- Part of a rehabilitation glove: it holds the last two phalanges of the little finger against a driven strip of cloth on the finger's back.
- The finger's girth is about 50 mm. The skin may be sensitive, and the hand may be clenched when the glove is put on.
- Cloth on the back: 2 mm thick and 20 mm wide, with a round end. At rest, measured from its tip along its outer face, it runs straight for 19.5 mm, bends 24° over 10 mm, runs straight for 9 mm, bends 38° over 15.5 mm, and runs straight for 9 mm more. The sleeve joins its edge.
- From the clenched fist, the drive opens the middle joint with up to 0.28 Nm. About 30 mm further on, that is a pull of 9 N on the sleeve.
- The joints go on bending to 80° and 40° in use.
- 20,000 a year.

The sleeve has to hold a finger without a seam under its pad, and it has to bend. I use stretch fabric, 1.5 mm thick, heat-set over a finger-shaped pad and trimmed. Sewn from flat pieces, it would need a seam round the fingertip.

The section is an arch on two short straight sides, open towards the back, where the driven cloth closes it. Outside it is 20 mm wide, to meet the edge of that cloth, and 14 mm deep. Inside that leaves 17 x 12.5 mm, a girth of 52 mm, so a 50 mm finger goes in without force.

The pad follows the cloth's bends of 24° and 38°. The sleeve therefore lies smooth at rest, and only stretches or gathers from there. Its end is a half round that matches the tip of the cloth.

The mouth is cut back on the palm side. That makes it easier to enter with a bent finger, and keeps cloth out of the crease of the middle joint. A palm side that ended 9 mm beyond the bend of 38°, like the edge that is sewn to the cloth, would lie across the crease and gather there, on skin that may be sensitive, as the joint closes to 80°. So it ends 18 mm further towards the tip, 3 mm short of that bend, which leaves 6 mm of its straight length under the middle phalanx. Over the joint the sides are cut down to about 6 mm, half the depth inside; one slanting cut from the palm side to the end of the sewn edge would leave them 11 mm high, in the ends of the crease. The edge that is sewn to the cloth keeps its length.

The part in CadQuery (millimetres):

```python
"""Little sleeve, palm side up; the origin lies on the inner face of the cloth on the back, 15 mm from its tip, and x points to the tip."""

import math
import cadquery as cq

FABRIC = 2
LINING = 1.5
PLAIN = 9  # straight length of the cloth beside each bend
TIP_REACH = 15
CREASE_GAP = 3  # from the edge of the palm side to the bend over the middle joint
CUTS = {  # of the cloth on each finger's back, for each length between two plain ones, from the wrist on: its length on the outer face, its bend at rest, and a count that is not used here
    "Little": [(14.5, 0, 4), (24, 3, 5), (15.5, 38, 5), (10, 24, 3)],
    "Finger": [(17, 0, 4), (24.5, 2, 5), (14, 29, 5), (9.5, 22, 4)],  # ring and index finger
    "Middle": [(16.5, 0, 4), (23.5, 4, 5), (21.5, 16, 6), (12, 12, 4)],
    "Thumb": [(23, 0, 5), (24, 0, 5), (18, 5, 4), (10, 24, 4), (9.5, 22, 3)],
}
STALLS = {"Little": (20, 14), "Finger": (23, 17), "Middle": (24, 17), "Thumb": (26, 18)}  # width, and depth of the sleeve


def stride(start, length, bend, share=1):
    """The plane a share of the way along a run that bends up by so many degrees."""
    if not bend:
        return cq.Workplane(start).transformed(offset=(0, 0, length * share)).plane
    radius = length / math.radians(bend)
    turn = math.radians(bend * share)
    return cq.Workplane(start).transformed(
        rotate=(-bend * share, 0, 0),
        offset=(0, radius * (1 - math.cos(turn)), radius * math.sin(turn)),
    ).plane


def run_of(section, length, bend):
    """A section that is drawn along a straight run, or turned round a bent one."""
    if not bend:
        return section.extrude(length)
    radius = length / math.radians(bend)
    return section.revolve(bend, (0, radius, 0), (-1, radius, 0))


def sleeve_runs(cut):
    """The rim of a sleeve, back from the centre of its round end over the last two bends of the cloth: the start, length and bend of each run."""
    nose = TIP_REACH - STALLS[cut][0] / 2
    # Each plane has y to the palm side and its normal along the run
    runs, here = [], cq.Plane(origin=(nose, 0, 0), xDir=(0, -1, 0), normal=(-1, 0, 0))
    (last, last_bend, _), (before, bend_before, _) = CUTS[cut][:-3:-1]
    for gap, bend in ((nose + PLAIN / 2, 0), (last, last_bend), (PLAIN, 0), (before, bend_before), (PLAIN, 0)):
        length = gap - FABRIC * math.radians(bend)
        runs.append((here, length, bend))
        here = stride(here, length, bend)
    return [*runs, (here, TIP_REACH, 0)]


def finger_pad(cut, inset=0):
    """The underside of a digit, turned up; the origin lies 15 mm from the tip of the cloth."""
    width, depth = STALLS[cut]
    radius, spring = width / 2 - inset, depth - width / 2
    runs = sleeve_runs(cut)
    pad = (
        cq.Workplane(runs[0][0])
        .moveTo(0, 0)
        .lineTo(radius, 0)
        .lineTo(radius, spring)
        .threePointArc(
            (radius * math.cos(math.pi / 4), spring + radius * math.sin(math.pi / 4)),
            (0, spring + radius),
        )
        .close()
        .revolve(180, (0, 0, 0), (0, 1, 0))
    )
    for start, length, bend in runs:
        section = (
            cq.Workplane(start)
            .moveTo(-radius, 0)
            .lineTo(radius, 0)
            .lineTo(radius, spring)
            .threePointArc((0, spring + radius), (-radius, spring))
            .close()
        )
        pad = pad.union(run_of(section, length, bend))
    return pad


def make_sleeve(cut):
    """A seamless pocket for the last two phalanges, with its mouth scooped on the palm side, clear of the middle joint's crease."""
    width, depth = STALLS[cut]
    runs = sleeve_runs(cut)
    mouth = runs[-1][0]
    start, length, bend = runs[-3]  # over the middle joint
    crease = stride(start, length, bend, 0.5)
    edge = crease.toLocalCoords(start.toWorldCoords((0, depth - LINING, -CREASE_GAP))).z
    kept = cq.Workplane("YZ", origin=(mouth.origin.x, 0, 0)).rect(99, 99).extrude(99)
    # From the palm side's edge on, only the sides are left, up to half the finger's depth at the crease
    scoop = (
        cq.Workplane(crease)
        .transformed(offset=(0, (depth - LINING) / 2, edge - 99))
        .box(99, 99, 99, centered=(True, False, False))
        if False
        else cq.Workplane(crease)
        .transformed(offset=(0, (depth - LINING) / 2, edge))
        .box(99, 99, 99, centered=(True, False, False))
    )
    return finger_pad(cut).cut(finger_pad(cut, LINING)).intersect(kept).cut(scoop)


result = make_sleeve("Little")
```
